- Seals the battery hatch on top of a robot's connector box.
- Datum: the centre of the hatch.
- Hatch opening: 62 × 104 mm with 10 mm corners, in a flat milled iron face.
- Lid: 3 mm steel, 78 × 136 mm with 6 mm corners.
- Four M5 screws at (±22, ±61) pull the lid down.
- The lid comes off whenever the cells are changed, and the same seal goes back.
- Dust, splashes and traces of oil; IP54.
- 300 a year, plus spares.

The seal is 3 mm soft closed-cell nitrile foam, which stands traces of oil. For 1 mm solid NBR sheet, squeezed to 0.8 mm, the lid is too weak. Such a squeeze takes at least 1 MPa, or 16 N per millimetre of length on the two 8 mm sides together. Between screws 122 mm apart the 3 mm steel would then bow by 0.26 to 1.3 mm, depending on how firmly its ends are held. That is more than the whole squeeze of 0.2 mm, so the middle of the long sides would stay loose and IP54 wouldn't be met.

Steel spacers round the screws, 8 mm across and 2 mm long, stop the lid at a squeeze of 1 mm, a third of the foam. The foam then presses with about 0.05 MPa, or 0.8 N per millimetre of length, which bows the lid by less than 0.1 mm. Over 0.9 mm of squeeze is left in the middle of the long sides, so they stay closed. Even if half of the squeeze sets for good, over 0.4 mm is left when the same seal goes back.

The four spacers are asked of the lid's designer, with a bore of 5.5 mm. The lid then stands 2 mm off the iron, and its screws, M5 x 12, still reach 7 mm into it.

The outline follows the lid and the window follows the hatch. That leaves a band 8 mm wide along the sides and 16 mm at the ends, where the screws are. The spacers leave 5 mm of foam toward the opening and 3 mm toward the edge. Their holes are cut at 7.5 mm, so that the foam grips them and none drops into the open hatch.

It is cut in one piece, so there is no joint to leak, and by a plotter's knife, so there is no tool to pay for. A laser won't do, as nitrile foam often holds PVC, which gives off acid fumes when it burns. The screws hold it in place, and it lifts off whole, with its spacers.

The part in FreeCAD (millimetres):

```python
"""Lid gasket."""

import math
import FreeCAD as App
import Part
from FreeCAD import Vector

GASKET = 3  # soft closed-cell nitrile foam, free; the spacers stop the lid at 2
SPACER, GRIP = 8, 0.5  # steel spacers round the screws, and how far under their diameter the holes are cut
HATCH = (62, 104)
LID = (78, 136)


def polar(r, degrees, u=0, v=0):
    return Vector(u + r * math.cos(math.radians(degrees)), v + r * math.sin(math.radians(degrees)), 0)


def grid(wide, high):
    return [Vector(u * wide / 2, v * high / 2, 0) for u, v in ((1, 1), (-1, 1), (-1, -1), (1, -1))]


def oblong(wide, high, r):
    """The outline of a rectangle with round corners."""
    arcs = []
    for i, c in enumerate(grid(wide - 2 * r, high - 2 * r)):
        arcs.append([polar(r, 90 * i + turn, c.x, c.y) for turn in (0, 45, 90)])
    edges = []
    for (start, middle, end), following in zip(arcs, arcs[1:] + arcs[:1]):
        edges += [Part.Arc(start, middle, end).toShape(), Part.LineSegment(end, following[0]).toShape()]
    return Part.Wire(edges)


def plate(outline, thick):
    return Part.Face(outline).extrude(Vector(0, 0, thick))


LID_SCREWS = grid(LID[0] - 34, LID[1] - 14)

outline = oblong(*LID, 6)
window = plate(oblong(*HATCH, 10), GASKET)
holes = [Part.makeCylinder((SPACER - GRIP) / 2, GASKET, place) for place in LID_SCREWS]

seal = plate(outline, GASKET).cut([window] + holes)

result = seal
Part.show(result)
```
